A wafer scanner has two openings in each side plate, through which a fitter reaches its lamps. This part closes both openings of one side and comes off for service.

- Datum: the middle one of three M4 tapped holes in the plate's flat outer face. The other two lie level with it, 140.5 mm to either side.
- Openings: one on each side of the datum, from 10 to 130 mm away. Both reach from 16.5 mm below the datum to 17.5 mm above it.
- Room on the face: 26 mm down, 33 mm up and 158 mm to either side, where mounting brackets begin. Outward there are 16 mm.
- It keeps stray light from passing and carries no load except handling.
- One design serves the left and the right side. One cover in each scanner takes a 72 × 35 mm warning label between two screws.
- Surroundings: cleanroom, 22 °C.
- Quantity: 80 a year.

Nothing but a hand ever loads this cover, so a flat plate will do. I laser-cut it from 1 mm 5052 aluminium sheet, which needs no tool at 80 a year. The edges are brushed, and black anodising keeps reflections low.

The plate is 301 × 50 mm and centred on the middle screw. It overlaps the openings by 20.5 mm at the ends, 8.5 mm below and 7.5 mm above. Light would have to creep through that flat joint, so I add no seal. The ends stop at 150.5 mm, short of the brackets.

Three 4.5 mm holes take the M4 screws. The middle one sits on the 20 mm land between the openings and holds the long edges down halfway. The holes lie on the centre line, so the cover fits either side and either way up. The 35 mm label fits within the height. The corners are rounded to 3 mm, because the fitter handles the loose plate.

CAD program (build123d, mm):

```python
"""Side cover."""

from build123d import *

UP = (0, 0, 1)
RIGHT = (1, 0, 0)
REAR = (0, 1, 0)
BOTH = (-1, 1)  # left, right
COVER_SIZE = (301, 50)
COVER_T = 1
COVER_PITCH = 140.5
CLEARANCE = {2: 2.4, 2.5: 2.9, 3: 3.4, 4: 4.5, 5: 5.5, 6: 6.6}


def paired(*points):
    return [(s * u, v) for u, v in points for s in (BOTH if u else (1,))]


def about(width, centre=0):
    return centre - width / 2, centre + width / 2


def outline(points):
    """A polygon; a third figure rounds that corner."""
    with BuildSketch(mode=Mode.PRIVATE) as sketch:
        with BuildLine():
            Polyline(*[p[:2] for p in points], close=True)
        make_face()
        for p in points:
            if len(p) == 3:
                fillet(sketch.vertices().sort_by_distance((*p[:2], 0))[0], p[2])
    return sketch.sketch


def rect(u, v, r=0):
    return outline([(a, b, r) if r else (a, b) for a, b in ((u[0], v[0]), (u[1], v[0]), (u[1], v[1]), (u[0], v[1]))])


def repeated(shape, centres, *sizes, **options):
    with BuildSketch(mode=Mode.PRIVATE) as sketch:
        with Locations(*(centres or [(0, 0)])):
            shape(*sizes, **options)
    return sketch.sketch


def discs(d, *centres):
    return repeated(Circle, centres, d / 2)


def pad(sketch, axis, span, mode=Mode.ADD):
    """Extrudes a sketch along x (drawn in y, z), y (in x, z) or z (in x, y) between two levels."""
    plane, way = {"x": (Plane.YZ, RIGHT), "y": (Plane.XZ, REAR), "z": (Plane.XY, UP)}[axis]
    extrude(Pos(Vector(way) * min(span)) * (plane * sketch), abs(span[1] - span[0]), dir=way, mode=mode)


def cut(sketch, axis, span=(-600, 600)):
    pad(sketch, axis, span, Mode.SUBTRACT)


size = COVER_SIZE
t = COVER_T
r = 3
holes = paired((0, 0), (COVER_PITCH, 0))
d = CLEARANCE[4]

with BuildPart() as p:
    pad(rect(about(size[0]), about(size[1]), r), "z", (0, t))
    if holes:
        cut(discs(d, *holes), "z")

result = p.part
```
